On a lathe's top slide, this ring shows how far the handwheel has moved the tool, in steps of 0.05 mm; the feed screw's pitch is 2 mm. It turns with the wheel, but fingers must be able to set it to zero while the wheel stands still. Counted from the bracket's outer face, a thrust bearing 26 mm in diameter fills the first 4 mm, the wheel's neck, 26.96 mm in diameter, follows, and the wheel's hub, 34 mm across, closes the space at 18.2 mm, under a dished wheel of 54 mm; oily hands, chips and coolant reach the ring, and 300 are needed a year.

One turn moves the slide 2 mm, so steps of 0.05 mm need 40 marks. On a diameter of 46 mm they stand π × 46 / 40 = 3.6 mm apart, which is easy to read, and the ring stays smaller than the wheel. The marks start at the edge beside the bracket. They are 3 mm long, and every fifth is 4.5 mm, so quarter millimetres can be counted at a glance.

The 27 mm bore runs on the neck with 0.04 mm of play and also passes over the thrust bearing, which it shields from chips. At 18 mm long, the ring keeps 0.2 mm of end play between bracket and hub.

A radial M4 hole at mid-length takes a sprung ball plunger that presses on the neck. Its drag carries the ring round with the wheel, yet gives way to the fingers, and no screw has to be loosened. The wall of 9.5 mm gives the plunger enough thread and also hides it: the plunger is 9 mm long and sits 0.2 mm back from the bore, so its outer end lies 0.3 mm below the rim, where the fingers turn the ring. With a diameter of 44 mm the wall would be only 8.5 mm, and that end would stand 0.7 mm out.

Free-cutting steel turns and engraves cleanly, and chrome protects it from coolant.

CAD program (OpenSCAD, mm):

```openscad
// Top dial.

$fn = 96;

TICK_D = 1;
TOP_DIAL = [46, 27, 18, 40, 4];  // diameter, bore, length, count of ticks, plunger

eps = 0.01;

// A turned ring, chamfered at both ends.
module turned(d, bore, length, edge = 0.5) {
    rotate_extrude($fn = 192)
        polygon([
            [bore / 2, 0],
            [d / 2 - edge, 0],
            [d / 2, edge],
            [d / 2, length - edge],
            [d / 2 - edge, length],
            [bore / 2, length]
        ]);
}

// The cutters of a dial's ticks. Every fifth is longer.
module ticks(r, count) {
    for (k = [0 : count - 1])
        rotate([0, 0, 360 * k / count])
            translate([r + 0.2, 0, -eps])
                cylinder(d = TICK_D, h = (k % 5 == 0 ? 4.5 : 3) + eps, $fn = 32);
}

// A ball plunger drags it along, so that the fingers can set it to zero.
module dial(d, bore, length, count, plunger) {
    difference() {
        turned(d, bore, length);
        ticks(d / 2, count);
        translate([0, 0, length / 2])
            rotate([90, 0, 0])
                cylinder(d = plunger, h = d);
    }
}

dial(TOP_DIAL[0], TOP_DIAL[1], TOP_DIAL[2], TOP_DIAL[3], TOP_DIAL[4]);
```
